Here is a small plate job on a robot's forearm. The elbow motor stands in a recess, and the plate covers the recess beside it and carries the cable and hose entries.

Datum: the motor's axis; x towards the wrist, y down. The motor is 130 mm square, with its corners cut 6 mm at 45°, and sticks out through the plate's plane. The recess wall runs like a belt round circles of R130 at (0, 0) and R22 at (150, 22) and (150, −50). A ledge inside it has M5 threads at (164, 14), (164, −44), (0, 122), (86, 87) and (79, −96).

The motor's cables drop in above it, so leave that side open. Pass a Ø16 hose through an M25 × 1.5 gland and a Ø8 cable through an M20 × 1.5 one. Add a spare G1/4 air port and two spare M12 × 1.5 ports. Loads are cable pull only. 200 a year.

This is a flat piece with threads, so I laser-cut it from 5052-H32 sheet and tap it. The glands set the thickness: at 1.5 mm pitch, 6 mm gives four full threads.

The outline follows the recess wall with 1 mm to spare. A cut-out leaves 3 mm beside the motor and takes away everything above and behind it. What remains is an L, with a wide end towards the wrist and an arm below the motor. The motor's cables keep their way in.

All the ports go in the wide end. The hose gland is at (120, −50) and the cable gland at (124, −14). They are 36 mm apart, so their 29 and 24 mm hexagons clear each other. The air port is at (120, 20), and the two spare ports stand nearer the rim at x 148. Five Ø5.5 holes match the ledge.

The model, in OpenSCAD:

```openscad
// Elbow plate, on the ledge at z = 0, with y down. The lists of places have y up; flipped() turns them over.

$fn = 96;

CLEAR_5 = 5.5;
G14 = 13.16;
HOSE_PORT = 25;
TUBE_PORT = 20;
SPARE_PORT = 12;
COVER_T = 6;  // four threads for a gland
RECESS = [[0, 0, 130], [150, -22, 22], [150, 50, 22]];  // circles that the rim of the motor recess runs round
ELBOW_PLATE_SCREWS = [[164, -14], [164, 44], [0, -122], [86, -87], [79, 96]];
ELBOW_PLATE_GLANDS = [[120, 50], [124, 14], [120, -20]];  // gripper hose, valve cables, spare air port
ELBOW_PLATE_CAPS = [[148, 14], [148, -16]];
ELBOW_MOTOR_FRAME = 130;

gap = ELBOW_MOTOR_FRAME / 2 + 3;
corner_r = 12;

function flipped(points) = [for (p = points) [p[0], -p[1]]];

// The face inside a belt laid round circles [x, y, r], drawn in by `inset`.
module belt(circles, inset = 0) {
    places = flipped(circles);
    hull()
        for (i = [0 : len(circles) - 1])
            translate(places[i]) circle(r = circles[i][2] - inset, $fn = 360);
}

module bored(d, at) {
    for (p = at) translate(p) circle(d = d);
}

module motor_clearance() {
    offset(r = corner_r) offset(delta = -corner_r)
        polygon([[gap, -150], [gap, gap], [-gap, gap], [-gap, 150], [-150, 150], [-150, -150]]);
}

module elbow_plate_blank() {
    difference() {
        belt(RECESS, inset = 1);
        motor_clearance();
        bored(CLEAR_5, flipped(ELBOW_PLATE_SCREWS));
    }
}

module ports() {
    glands = flipped(ELBOW_PLATE_GLANDS);
    sizes = [HOSE_PORT, TUBE_PORT, G14];
    for (i = [0 : len(glands) - 1]) bored(sizes[i], [glands[i]]);
    bored(SPARE_PORT, flipped(ELBOW_PLATE_CAPS));
}

linear_extrude(height = COVER_T)
    difference() {
        elbow_plate_blank();
        ports();
    }
```
